Servo motor, rear end: this part carries the rotor's rear bearing, closes the frame and bears the encoder. Datum: the frame's rear face, motor axis, plus is rearward.

- Frame: 37 mm bore, 40 outside. Air gap 0.4.
- Bearing 8 x 16 x 5, from -4 to +1, pushed rearward with 20 N. It must not creep.
- Inside: rotor ends at -6; a terminal board with a 24 mm hole starts at -4, its posts end at -2.2.
- Leads rise at (-3, 15.2) and (3.5, 15.2), in soft 4.5 mm sleeving. Their plugs are already on.
- Encoder ring: 35.95 mm, seated at +3.5, with M2 screws at x = ±14.5 and a flat at y = 12.5, which the leads pass.
- Two M3 screws at ±(16.3, 16.3) close the motor, heads at +7.
- Two more, at (-16.3, 16.3) and (16.3, -16.3), pass beside this part with 5.5 mm heads.

The surrounding tube is 45.6 mm square inside, with a screw boss in each corner that reaches in to 27.2 mm from the axis. 1,500 a year.

Bearing and frame must be coaxial, or the 0.4 mm air gap becomes uneven. So the 36.98 mm spigot and the bearing's seat are turned in one chucking, from square 6061 bar. Milling does the rest.

The seat is 15.985 mm, a light press that stops the outer ring from creeping, and a 14 mm lip behind it takes the 20 N. The seat sits in a 20 mm boss that reaches 4.5 mm into the motor, through the terminal board's hole. It stays 1.5 mm off the rotor and saves that length outside.

Behind the 3.5 mm flange, a rim rises to 7 mm. It bears the closing screws' heads, and its 36 mm recess centres the encoder ring.

The outline is 40 mm square. Two corners are cut back to 20 mm from the axis, so that the passing screw heads, which reach in to 20.25, get by. The other two are rounded to 26.5 mm from the axis, 0.7 mm off the tube's screw bosses. The lead holes are 4.4 mm, to grip the sleeving. Throats 3 mm wide open them to the edge, so leads with plugs on are laid in sideways.

The model, in CadQuery:

```python
"""Rear shield."""

import math
import cadquery as cq

EDGE = 0.3  # broken edges
LEAD_IN = 0.5  # at the mouths of seats and the ends of spigots
PILOT_PLAY = 0.02  # off a spigot that centres
SEAT_PRESS = 0.015  # N7 seat of a bearing that locates
CLEAR = {2: 2.4, 2.5: 2.9, 3: 3.4}  # ISO 273 medium
FRONT_CAP = 11
PLUG_H = 1.5
B688 = (8, 16, 5)
FRAME, FRAME_CORNER_D, FRAME_PCD, FRAME_SCREW = 40, 53, 46, 3  # 40 mm servo frame
HOUSING_L = 27.5
FRONT_FLANGE = 6
REAR_FLANGE = 3.5
SPIGOT_H = 1.5
REAR_EARS = 7  # the rear shield's rim bears the tie screws and centres the encoder
REAR_LIP_D = 14
REAR_BOSS_D = 20
REAR_BOSS_H = 4.5
FRAME_L = 37.5
STATOR_D = 37
ENCODER_D = 36
ENCODER_SCREW = 2
ENCODER_SCREW_X = 14.5
LEAD_Y = 15.2
PHASE_X = -3
HALL_X = 3.5
LINER_D = 4.5
LINER_SQUEEZE = 0.1
THROAT_W = 3  # the holes are open to the edge, so that the leads are laid in with their plugs on
HOUSING_Z = FRONT_CAP + PLUG_H
MOTOR_Z = HOUSING_Z + HOUSING_L
FRAME_Z = MOTOR_Z + FRONT_FLANGE
SHIELD_Z = FRAME_Z + FRAME_L
ROTOR_REAR_Z = SHIELD_Z - REAR_BOSS_H + LEAD_IN


def around(d, count, start=0):
    """Points on a pitch circle."""
    return [(d / 2 * math.cos(a), d / 2 * math.sin(a)) for a in (math.radians(start + 360 * k / count) for k in range(count))]


def chamfered(profile):
    """A turned outline of (diameter, z) or (diameter, z, chamfer), as plain (diameter, z)."""
    out = []
    for before, (d, z, *size), after in zip(profile[-1:] + profile[:-1], profile, profile[1:] + profile[:1]):
        for other in (before, after) if size else ():
            share = size[0] / math.hypot((other[0] - d) / 2, other[1] - z)
            out.append((d + (other[0] - d) * share, z + (other[1] - z) * share))
        out += [] if size else [(d, z)]
    return out


def half_section(profile):
    """The sketch of a turned piece, to revolve about z."""
    return cq.Workplane("XZ").polyline([(d / 2, z) for d, z in chamfered(profile)]).close()


TIE_SCREWS = around(FRAME_PCD, 2, 45)
ENCODER_SCREWS = around(2 * ENCODER_SCREW_X, 2)
LEAD_HOLES = [(PHASE_X, LEAD_Y), (HALL_X, LEAD_Y)]


def rear_shield_profile():
    seat, spigot, bore = ROTOR_REAR_Z + B688[2] - SHIELD_Z, STATOR_D - PILOT_PLAY, B688[1] - SEAT_PRESS
    return [(bore, -REAR_BOSS_H, LEAD_IN), (REAR_BOSS_D, -REAR_BOSS_H, EDGE), (REAR_BOSS_D, -SPIGOT_H), (spigot, -SPIGOT_H, EDGE), (spigot, 0), (FRAME_CORNER_D, 0),
            (FRAME_CORNER_D, REAR_EARS), (ENCODER_D, REAR_EARS, EDGE), (ENCODER_D, REAR_FLANGE), (REAR_LIP_D, REAR_FLANGE), (REAR_LIP_D, seat), (bore, seat)]


throats = cq.Workplane("XY").pushPoints(LEAD_HOLES).box(THROAT_W, FRAME, FRAME, centered=(True, False, True))

shield = (
    half_section(rear_shield_profile())
    .revolve(360, (0, 0), (0, 1))
    .intersect(cq.Workplane("XY").box(FRAME, FRAME, FRAME))
    # two corners give way to the motor's screws
    .intersect(cq.Workplane("XY").box(2 * FRAME, FRAME, FRAME).rotate((0, 0, 0), (0, 0, 1), 45))
    .copyWorkplane(cq.Workplane("XY", origin=(0, 0, REAR_EARS)))
    .pushPoints(TIE_SCREWS)
    .hole(CLEAR[FRAME_SCREW])
    .pushPoints(ENCODER_SCREWS)
    .hole(ENCODER_SCREW)
    .pushPoints(LEAD_HOLES)
    .hole(LINER_D - LINER_SQUEEZE)
    .cut(throats)
)

result = shield
```
